Behind the powder housing of a spraying drone sits a blower in a round casing, which is your part. Datum is the joint face to the housing, on the duct's axis; y is left, z up, angles run from y toward z. The housing has a 48.4 mm hole, 3 mm deep, and M3 holes on a 43 mm radius at 90, 233, 270 and 307 degrees. The blower's outlet end, 67 mm across with a 64.6 mm bore, stands 12 mm behind the datum. It is held by an intake sleeve, 93.7 mm across, which slides in from the rear until it presses the blower home; its four M3 inserts lie 23 mm behind the datum at 40, 140, 220 and 320 degrees, and its rear face at 62 mm. A cable with a 10 × 7.5 mm plug passes the front face at y = −15, z = 37. The pressure is 6 kPa. 30 a year.

The casing has to be a shell, a nozzle and a seat at once, and for 30 a year that means sintered nylon, PA12, in one piece.

Its outside is 98 mm with a 2 mm wall, which leaves 0.15 mm round the intake sleeve. It is 62 mm long, level with the sleeve's rear face. The front face is 3 mm thick and bolts to the housing. From it a 48 mm spigot enters the housing's hole by 3 mm and centres the drum. Inside, a cone narrows from the blower's bore to 44 mm, so the air meets no step, and a short collar with a lead-in holds the blower's end.

The sleeve must press on the blower before it is fixed, so its four screw holes are slots, 1 mm longer along the axis, with shallow seats for the heads. A slot of 15 × 10 mm in the front face lets the cable's plug through.

The model, in CadQuery:

```python
"""Fan drum. x points forward along the duct's axis; the joint face, the datum, lies at x = -98."""

import math
import cadquery as cq

CLEAR = {2: 2.2, 2.2: 2.4, 2.5: 2.7, 3: 3.2, 4: 4.2}
BODY_X0 = -98
DRUM_D, DRUM_L, DRUM_WALL, DRUM_FACE = 98, 62, 2, 3
DRUM_X0 = BODY_X0 - DRUM_L
DRUM_BOLT_R, DRUM_BOLT_ANGLES = 43, (90, 233, 270, 307)
DRUM_SCREW_X, DRUM_SCREW_ANGLES = -121, (40, 140, 220, 320)
DRUM_LEAD, DRUM_LEAD_SLOT = (-15, 37), (15, 10)  # the blower's plug passes
OUTLET_D = 48
FAN_DUCT_D = 67
FAN_X1 = -110


def polar(r, angle):
    a = math.radians(angle)
    return r * math.cos(a), r * math.sin(a)


def lead_window(x0, x1):
    return (
        cq.Workplane("YZ", origin=(x0, 0, 0))
        .pushPoints([DRUM_LEAD])
        .slot2D(*DRUM_LEAD_SLOT, angle=math.degrees(math.atan2(-DRUM_LEAD[0], DRUM_LEAD[1])))
        .extrude(x1 - x0)
    )


r, face, duct = DRUM_D / 2, BODY_X0 - DRUM_FACE, FAN_DUCT_D / 2
drum = (
    cq.Workplane("XZ")
    .polyline([
        (DRUM_X0, r - DRUM_WALL + 0.4), (DRUM_X0, r - 0.6), (DRUM_X0 + 0.6, r), (BODY_X0, r),
        (BODY_X0, OUTLET_D / 2), (BODY_X0 + 2.5, OUTLET_D / 2), (BODY_X0 + 3, OUTLET_D / 2 - 0.5),
        (BODY_X0 + 3, OUTLET_D / 2 - 2), (BODY_X0, OUTLET_D / 2 - 2), (FAN_X1, duct - 1.2),
        (FAN_X1, duct + 0.15), (FAN_X1 - 2.5, duct + 0.15), (FAN_X1 - 3, duct + 0.7), (FAN_X1 - 3, duct + 2.2),
        (FAN_X1 + 1, duct + 2.2), (face, OUTLET_D / 2 + 4), (face, r - DRUM_WALL), (DRUM_X0 + 0.4, r - DRUM_WALL),
    ])
    .close()
    .revolve(360, (0, 0, 0), (1, 0, 0))
)
bolt_holes = (
    cq.Workplane("YZ", origin=(face, 0, 0))
    .pushPoints([polar(DRUM_BOLT_R, angle) for angle in DRUM_BOLT_ANGLES])
    .circle((CLEAR[3] + 0.2) / 2)
    .extrude(DRUM_FACE)
)
drum = drum.cut(bolt_holes).cut(lead_window(face - 2, BODY_X0))
for angle in DRUM_SCREW_ANGLES:
    plane = cq.Plane(origin=(DRUM_SCREW_X, *polar(r, angle)), xDir=(1, 0, 0), normal=(0, *polar(-1, angle)))
    for d, depth in ((CLEAR[3] + 0.2, 4), (6.2, 0.4)):  # slots: the intake is pushed home on the fan, then screwed
        drum = drum.cut(cq.Workplane(plane).slot2D(1 + d, d).extrude(depth))

result = drum
```
